- An antenna folds through 90° about this part, on a satellite that also serves in classrooms.
- The antenna has two parallel walls, each 0.6 mm thick, with their outer faces 8.5 mm apart. Datum: one of these faces. Both walls have a 2.0 mm hole in line.
- Between the walls sits a fixed acetal sleeve, 7 mm long, with a 2.0 mm bore.
- Load when someone pushes the antenna's end: up to 30 N across the axis, shared by both walls, or 22 N at each wall in opposite directions.
- It must stay in through launch vibration, yet come out for repair without damage.
- Vacuum, so no oil; no rust; a magnetometer is on board, so nothing magnetic.
- 80 a year.

The walls are too thin to hold a press fit or a countersunk head, so the pin is kept from outside: a flat head at one end and a removable clip at the other.

Phosphor bronze is non-magnetic, doesn't rust, and slides dry on acetal. The shank is 1.95 mm in diameter, 0.05 mm under the holes, so it turns freely. With 22 N at a wall the shear is about 7 MPa, so strength isn't the limit.

The head is 3 mm wide and only 0.4 mm high. The groove for a 1.5 mm E-clip starts 8.7 mm from the datum, 0.2 mm beyond the far wall. It is 0.45 mm wide for a 0.4 mm clip, which brings the end play to 0.25 mm, and 1.1 mm of shank stands beyond it to back the clip up. The chamfered end finds its way through the three holes.

The pin is turned complete from the bar and parted off behind its head.

The model, in FreeCAD:

```python
"""Hinge pin. z = 0 is the underside of its head."""

import FreeCAD as App
import Part
from FreeCAD import Vector

BREAK = 0.3
CHANNEL = 8.5
PIVOT_D, PIVOT_PLAY, PIN_HEAD_D, PIN_HEAD_T, PIN_END_PLAY, PIN_END_L = 2, 0.05, 3, 0.4, 0.2, 1.1  # the antenna's walls are too thin to sink the head in
CLIP_GROOVE_D = 1.5
CLIP_GROOVE_W = 0.45


def turned(points):
    """The solid that the profile (radius, z) sweeps about z."""
    outline = [Vector(r, 0, z) for r, z in points]
    profile = Part.Face(Part.makePolygon(outline + outline[:1]))
    return profile.revolve(Vector(0, 0, 0), Vector(0, 0, 1), 360)


PIN_R, PIN_GROOVE_Z = (PIVOT_D - PIVOT_PLAY) / 2, CHANNEL + PIN_END_PLAY
PIN_L = PIN_GROOVE_Z + CLIP_GROOVE_W + PIN_END_L
HINGE_PIN_PROFILE = [(0, -PIN_HEAD_T), (PIN_HEAD_D / 2, -PIN_HEAD_T), (PIN_HEAD_D / 2, 0), (PIN_R, 0), (PIN_R, PIN_GROOVE_Z), (CLIP_GROOVE_D / 2, PIN_GROOVE_Z),
                     (CLIP_GROOVE_D / 2, PIN_GROOVE_Z + CLIP_GROOVE_W), (PIN_R, PIN_GROOVE_Z + CLIP_GROOVE_W), (PIN_R, PIN_L - BREAK), (PIN_R - BREAK, PIN_L), (0, PIN_L)]

result = turned(HINGE_PIN_PROFILE)
Part.show(result)
```
